We need the gear that slips when somebody forces a prosthetic hand's fingers. It sits on a steel shaft's cone and is driven at 5.3:1 by a 10-tooth pinion: module 0.5, 25 degrees, shift +0.4, centre distance 15.75 mm.

Depths are from the cone's large end towards the palm plate. The cone is 12.4 mm across down to 0.2, then tapers 15 degrees a side to 1.35. A keyed disc, 18.5 mm across and 0.6 thick, presses the wheel on to it with 710 N through a disc spring 18 across and 1.0 high. A nut 1.9 thick and 12.5 across follows, and a thin spanner must reach it from the side. The pinion's teeth run from -1.0 to 4.2. A fixed housing lies at -0.6 and a bush flange at 5.2.

Slip must come at 2.5 N m; full grip asks 1.8. The parts are greased. 1,200 a year.

The ratio gives 53 teeth, and a shift of -0.4 balances the pinion's and keeps the centre distance. The toothed rim is 3.4 mm wide and lies wholly within the pinion's teeth.

Height is the problem: wheel, disc, spring and nut must share 5.8 mm. So the wheel is hollow from below, with a recess 21 mm across and 2.3 mm deep. Disc and spring lie inside it, while the nut still shows over 1 mm below the rim for the spanner. A 16 mm hub rises 0.5 mm above the rim and gives the conical bore 1.6 mm of length.

Friction acts on the cone and at the disc's rim. With grease at 0.11, 710 × 0.11 × (6.05 / sin 15° + 9) = 2.5 N m. The nut trims it.

At slip the teeth carry 2,500 / 13.25 = 190 N. I use 16MnCr5, turned, hobbed and case-hardened, and grind the cone afterwards, because hardening distorts it and slip must be even.

The part in CadQuery (millimetres):

```python
"""Clutch wheel. Z = 0 is the rim's face towards the palm plate, and +Z points away from that plate; the brief's datum, the cone's large end, is at z = 3.9.
CONE_TOP and WHEEL_Z are heights in the whole hand; only their differences count here."""

import math
import cadquery as cq


def polar(radius, angle):
    return radius * math.cos(math.radians(angle)), radius * math.sin(math.radians(angle))


MODULE, BACKLASH = 0.5, 0.04
WHEEL_TEETH = 53
WHEEL_SHIFT = 0.4
PRESSURE_ANGLE = 25
CONE_D = 12.4
CONE_TOP = -15.9
CONE_LAND = 0.2
CONE_TAPER = 2 * math.tan(math.radians(15))
WHEEL_Z, WHEEL_WIDTH, WHEEL_HUB_D, WHEEL_HUB, WHEEL_RECESS_D = -19.8, 3.4, 16, 1.6, 21
WHEEL_HUB_Z = CONE_TOP - WHEEL_HUB


def tip_d(module, teeth, shift=0, addendum=1):
    return module * (teeth + 2 * addendum + 2 * shift)


def flank(module, teeth, shift, backlash, addendum=1, dedendum=1.25):
    """Radius and half angle of an involute tooth, from root to tip."""
    pitch, pressure = module * teeth / 2, math.radians(PRESSURE_ANGLE)
    base, root, tip = pitch * math.cos(pressure), pitch + module * (shift - dedendum), pitch + module * (shift + addendum)
    involute = lambda angle: math.tan(angle) - angle
    half = (module * (math.pi / 2 + 2 * shift * math.tan(pressure)) - backlash) / (2 * pitch) + involute(pressure)
    return [(r, math.degrees(half - involute(math.acos(base / r)))) for r in (root, 0.6 * root + 0.4 * tip, tip)]


def gear(module, teeth, shift=0, backlash=BACKLASH, **depths):
    """The outline of a spur gear with a tooth on +X."""
    (root, root_a), (middle, middle_a), (tip, tip_a) = flank(module, teeth, shift, backlash, **depths)
    pitch_a = 360 / teeth
    outline = cq.Workplane("XY").moveTo(*polar(root, -root_a))
    for k in range(teeth):
        a = k * pitch_a
        outline = (
            outline
            .threePointArc(polar(middle, a - middle_a), polar(tip, a - tip_a))
            .threePointArc(polar(tip, a), polar(tip, a + tip_a))
            .threePointArc(polar(middle, a + middle_a), polar(root, a + root_a))
            .threePointArc(polar(root, a + pitch_a / 2), polar(root, a + pitch_a - root_a))
        )
    return outline.close()


def cone_d(z):
    return CONE_D + CONE_TAPER * (z - CONE_TOP + CONE_LAND)


tip_r = tip_d(MODULE, WHEEL_TEETH, -WHEEL_SHIFT) / 2
height = CONE_TOP - WHEEL_Z
recess = WHEEL_HUB_Z - WHEEL_Z

blank = (
    cq.Workplane("XZ")
    .polyline([
        (tip_r, 0),
        (tip_r, WHEEL_WIDTH),
        (WHEEL_HUB_D / 2, WHEEL_WIDTH),
        (WHEEL_HUB_D / 2, height),
        (cone_d(CONE_TOP) / 2, height),
        (cone_d(WHEEL_HUB_Z) / 2, recess),
        (WHEEL_RECESS_D / 2, recess),
        (WHEEL_RECESS_D / 2, 0),
    ])
    .close()
    .revolve(360, (0, 0, 0), (0, 1, 0))
)

# The teeth run slightly past the blank, whose rim forms their tips.
teeth = gear(MODULE, WHEEL_TEETH, -WHEEL_SHIFT, addendum=1.05).extrude(height)

result = blank.intersect(teeth)
```
